Design an ornamental gear for the front of a wall clock. It should look like a metal wheel and turns all day at 4 rpm. There are two in each clock, so 40,000 a year.

It meshes with a central gear 75 mm away: module 1.5, 20 degree pressure angle, 50 teeth, 3 mm thick, each tooth thinned by 0.225 mm. Both turn at the same speed, and their back faces are level.

The wheel sits on a steel axle with a knurled 4.8 mm seat. The seat starts at a 5.8 mm step, level with the wheel's back, and is 8.5 mm long with a rounded tip. One of the two wheels is driven through this seat with up to 40 N mm. Fingers may stop it.

The floor of a fixed base lies 3.5 mm behind the wheel, and the base comes to 0.2 mm behind it at the axle's bearing. The base's raised edge runs outside the wheel's tips and stays 1.5 mm behind the level of its back. Another wheel passes 10 mm in front of its back face, over the side nearest the central gear.

Equal speed at 75 mm centres means 50 teeth again, 78 mm over the tips. I mould the wheel in ABS and spray it gold with the bore masked, so that paint does not spoil the fit.

Its teeth are thinned by 0.225 mm as well, which gives 0.45 mm of backlash. Paint 0.03 mm thick on every flank takes 0.12 of that, and the rest covers shrinkage and runout. A decorative train has no use for a tighter mesh.

The rim is 3 mm thick round a 2.4 mm web, close enough to cool evenly. Six 18 mm holes give the look of a spoked wheel and leave 3.5 mm between them.

The hub is 9.5 mm across and 5.5 high, so the knurl has more length to grip than the web alone would give. Its 4.78 mm bore is pressed on until the back meets the step, which sets the wheel's height without a gauge.

The part in CadQuery (millimetres):

```python
"""Outer wheel."""

from math import acos, cos, degrees, pi, radians, sin, tan
import cadquery as cq


def polar(r, angle):
    return r * cos(radians(angle)), r * sin(radians(angle))


MODULE = 1.5
BACKLASH = 0.45
DRAFT = 1
WHEEL_Z = 50
WHEEL_T = 3
WEB_T = 2.4
HUB_D = 9.5
HUB_H = 5.5
HOLE_COUNT = 6
BLEND = 0.5
WHEEL_WEB = dict(web_r=33, hole_r=21.5, hole_d=18)
CROWN_T = 4
AXLE_D = 4.8
KNURL_FIT = 0.02  # on the plain shank; the knurl stands 0.15 over it


def involute(module, count, thinning=0, dedendum=1.25):
    """Gear outline, 20 degrees, with a tooth on +x."""
    pitch, pressure = module * count / 2, radians(20)
    base, root, tip = pitch * cos(pressure), pitch - dedendum * module, pitch + module
    roll = lambda r: tan(acos(min(base / r, 1))) - acos(min(base / r, 1))
    thick = module * pi / 2 - thinning
    flank = [(r, degrees(thick / 2 / pitch + roll(pitch) - roll(r))) for r in (root, pitch, tip)]
    outline = cq.Workplane("XY").moveTo(*polar(root, -flank[0][1]))
    for k in range(count):
        rise, fall, then = (
            [polar(r, 360 * n / count + side * a) for r, a in flank]
            for n, side in ((k, -1), (k, 1), (k + 1, -1))
        )
        outline = (
            outline.threePointArc(rise[1], rise[2])
            .threePointArc(polar(tip, 360 * k / count), fall[2])
            .threePointArc(fall[1], fall[0])
            .threePointArc(polar(root, 360 * (k + 0.5) / count), then[0])
        )
    return outline.close()


def sunk_web(r, level):
    return (
        cq.Workplane("XY", origin=(0, 0, level))
        .circle(r)
        .extrude(CROWN_T)
        .faces("<Z")
        .edges()
        .fillet(BLEND)
    )


def wheel_blank(count, hub_d, hub_h, web_r, hole_r, hole_d):
    """A gear of the ornamental train, with its hub, sunk web and six holes; back on z = 0."""
    hub = cq.Workplane("XY", origin=(0, 0, WEB_T)).circle(hub_d / 2).extrude(hub_h - WEB_T, taper=DRAFT)
    hub_root = cq.selectors.BoxSelector(
        (-hub_d, -hub_d, WEB_T - 0.1), (hub_d, hub_d, WEB_T + 0.1), boundingbox=True
    )
    return (
        involute(MODULE, count, BACKLASH / 2)
        .extrude(WHEEL_T)
        .faces(">Z")
        .workplane(origin=(0, 0, WHEEL_T))
        .polarArray(hole_r, 0, 360, HOLE_COUNT)
        .hole(hole_d)
        .cut(sunk_web(web_r, WEB_T))
        .union(hub)
        .edges(hub_root)
        .fillet(BLEND)
    )


wheel = (
    wheel_blank(WHEEL_Z, HUB_D, HUB_H, **WHEEL_WEB)
    .faces(">Z")
    .workplane(origin=(0, 0, HUB_H))
    .hole(AXLE_D - KNURL_FIT)
)

result = wheel
```
